A resistance coil lies horizontally between two upright columns. This part runs through the coil and carries it. Datum: the coil's axis, midway between the columns.

- Columns stand at x = ±147 mm. On each, this part is clamped with 2.5 kN between an insulator's flat top, 33 mm across and 10.57 mm above the axis, and a 30 mm washer or, in the top storey, another insulator's 37 mm face. A 14.5 mm sleeve passes through.
- The coil is 64 mm inside and live; keep 7.5 mm from it.
- Four insulating saddles slip on from front and rear and hold the coil. Their notches are 26.1 mm high, centred on the axis, with floors 40.6 mm apart; they occupy x = ±110 mm.
- Coil and saddles weigh 1.5 kg.
- It runs at over 300 °C while the columns stay cooler, and must not push them apart.
- 10,000 a year.

The saddles want two upright sides and the columns want two flat ends, so I make a channel whose web runs on as a tongue at each end. It is 40 mm wide and 24.9 mm high, which leaves the notches 0.6 mm of play above, below and over the width. Its corners stay 8.4 mm from the coil.

Stainless 430 bears the heat without a coating. At 10,000 a year a progressive die pierces, notches and folds the 1.9 mm strip.

Between columns 294 mm apart the bar grows about 294 × 11e-6 × 300 = 1 mm. The 16 mm holes have 0.75 mm of play round each sleeve, 1.5 mm over both ends, which is room enough. The clamped tongues have to slip to use it, and that is to be tested.

The tongues are 32 mm wide, a little more than the washers. Taken as built in, they see 15 × 294 / 12 = 370 Nmm, or 19 MPa. The channel is 221 mm long, enough for the saddles, and the cut edges are broken by 0.25 mm.

The part in build123d (millimetres):

```python
"""Support bar. Stainless, as it runs at over 300 C; the play of its holes on the sleeves takes its growth.

Drawn upside down: the web's outer face, here on z = 0, lies 12.47 above the coil's axis in use, and the flanges point down.
"""

from build123d import *

THICK = 1.9
EDGE_BREAK = 0.25  # the bar is too long for the tumbler: its cut edges are brushed off at the bench
PLATE = 3.04  # thickness of the coil's terminal plate, which lies under the insulator on each column
ROD_X = 147
BUSH_H = 20
BUSH_BORE = 16
TURNS = 17
PITCH = 13
BAR_W, TONGUE_W, TONGUE_END, TONGUE_CORNER = 40, 32, 16, 12  # a channel inside the coil
BAR_H = PLATE + BUSH_H + THICK
CORE_L = TURNS * PITCH


def channel(width, depth, t):
    """U section across x: the web's outer face on z = 0, the flanges up."""
    with BuildSketch(Plane.YZ) as section:
        with Locations((0, depth)):
            RectangleRounded(width, 2 * depth, 2 * t)
            RectangleRounded(width - 2 * t, 2 * (depth - t), t, mode=Mode.SUBTRACT)
        Rectangle(width, depth, align=(Align.CENTER, Align.MIN), mode=Mode.INTERSECT)
    return section.sketch


def cut_edges(piece):
    """Both sides of every cut through a piece of the thick sheet."""
    across = piece.edges().filter_by(lambda edge: abs(edge.length - THICK) < 0.001)
    cuts = piece.faces().filter_by(lambda face: any(edge in across for edge in face.edges()))
    return cuts.edges() - across


with BuildPart() as bar:
    extrude(channel(BAR_W, BAR_H, THICK), CORE_L / 2, both=True)
    chamfer(cut_edges(bar), EDGE_BREAK)
    with BuildPart() as tongues:
        with BuildSketch():
            RectangleRounded(2 * (ROD_X + TONGUE_END), TONGUE_W, TONGUE_CORNER)
        extrude(amount=THICK)
        chamfer(cut_edges(tongues), EDGE_BREAK)
    with Locations((-ROD_X, 0), (ROD_X, 0)):
        Hole(BUSH_BORE / 2)

result = bar.part
```
